This gear sits on a servomotor's shaft and drives the swing axis of a large robot arm. Distances are from the motor's flange face. The shaft is 38 mm across, from a shoulder at 6 mm to its end at 58 mm. It has a key 10 mm wide, standing 3 mm proud and 42 mm long, and an M8 thread in its end.

The wheel has 81 teeth of module 3, at 20 degrees, and lies between 86 and 112 mm. Its axis is 151.5 mm from the shaft's. Other gears sweep past 3 mm beyond the 112 mm plane. Backlash should be 0.25 mm, of which the wheel brings half. Torque is 48 N m continuous and 121 N m at peak, reversing, at up to 3,000 rpm in oil. 300 a year.

The centre distance fixes the teeth: 2 x 151.5 / 3 - 81 = 20. At peak the tooth force is 121 / 0.030 = 4.0 kN, and the bending stress about 4,000 / (26 x 3 x 0.32) = 160 MPa. Reversing loads and wear call for case-hardened 16MnCr5.

The blank is turned, its keyway slotted, the teeth hobbed and hardened, and the bore ground. The hub is 52 mm across, just under the 52.5 mm root circle, so the hob runs out over it freely. A groove at the bottom of the bore gives the slotting tool its run-out.

The teeth are 26 mm wide, like the wheel's, and 0.125 mm thinner than nominal. An M8 screw through the middle holds the pinion on the shaft. Its 8 mm head would hit the gears that pass 3 mm away, so it sits in a counterbore 10 mm deep.

The part in CadQuery (millimetres):

```python
"""A1 pinion."""

import math
import cadquery as cq

CLEARANCE = {8: 9}
CAP_HEAD = {8: (13, 6)}  # ISO 4762: head, key

# The motor's shaft. Its flange face is z = 0, and its shaft points to +z.
shaft, shaft_end, shoulder = 38, 58, 6  # diameter, end, shoulder
key, proud = 10, 3  # width, height over the shaft
end_screw = 8

module, teeth, face = 3, 20, 26

PINION_WAIST = 16
PINION_WEB = 12
BACKLASH = 0.25  # the bought gears bring half of it, and the pinions the rest

hub = shaft + 14
floor = shaft_end + 4  # the bottom of the bore
start = shaft_end + PINION_WEB + PINION_WAIST  # where the teeth begin
end = start + face


def polar(radius, angle):
    return radius * math.cos(math.radians(angle)), radius * math.sin(math.radians(angle))


def gear_outline(module, teeth, z, thinning=BACKLASH / 2):
    """Involute teeth, 20 degrees, thinned by their share of the backlash; the first tooth's middle lies on +x."""
    pitch = module * teeth / 2
    base, root, tip = pitch * math.cos(math.radians(20)), pitch - 1.25 * module, pitch + module
    low = max(base, root)

    def involute(r):
        return math.tan(math.acos(base / r)) - math.acos(base / r)

    def half(r):
        return math.degrees((math.pi / 2 - thinning / module) / teeth + involute(pitch) - involute(max(r, base)))

    gear = cq.Workplane("XY", origin=(0, 0, z))
    for k in range(teeth):

        def at(r, side):
            return polar(r, 360 * k / teeth + side * half(r))

        gear = gear.lineTo(*at(root, -1)) if k else gear.moveTo(*at(root, -1))
        if low > root:
            gear = gear.lineTo(*at(low, -1))
        gear = (
            gear.threePointArc(at(pitch, -1), at(tip, -1))
            .lineTo(*at(tip, 1))
            .threePointArc(at(pitch, 1), at(low, 1))
        )
        if low > root:
            gear = gear.lineTo(*at(root, 1))
    return gear.close()


def bore_profile():
    """The groove at the bottom of the bore is the keyway's run-out."""
    runout = shaft / 2 + proud + 1
    head, sunk = CAP_HEAD[end_screw][0] / 2 + 1, end_screw + 2
    return [
        (0, shoulder),
        (shaft / 2 + 0.5, shoulder),
        (shaft / 2, shoulder + 0.5),
        (shaft / 2, floor - 8),
        (runout, floor - 8),
        (runout, floor - 2),
        (shaft / 2, floor - 2),
        (shaft / 2, floor),
        (CLEARANCE[end_screw] / 2, floor),
        (CLEARANCE[end_screw] / 2, end - sunk),
        (head, end - sunk),
        (head, end),
        (0, end),
    ]


def make_pinion():
    blank = (
        cq.Workplane("XY", origin=(0, 0, shoulder))
        .circle(hub / 2)
        .extrude(start - shoulder)
        .faces("<Z")
        .edges()
        .chamfer(0.5)
    )
    toothed = gear_outline(module, teeth, start).extrude(end - start)
    bore = cq.Workplane("XZ").polyline(bore_profile()).close().revolve(360, (0, 0), (0, 1))
    # keyway to DIN 6885
    keyway = cq.Workplane("XY", origin=(0, 0, shoulder)).box(
        shaft / 2 + proud + 0.3, key, floor - shoulder - 6, centered=(False, True, False)
    )
    return blank.union(toothed).cut(bore).cut(keyway)


result = make_pinion()
```
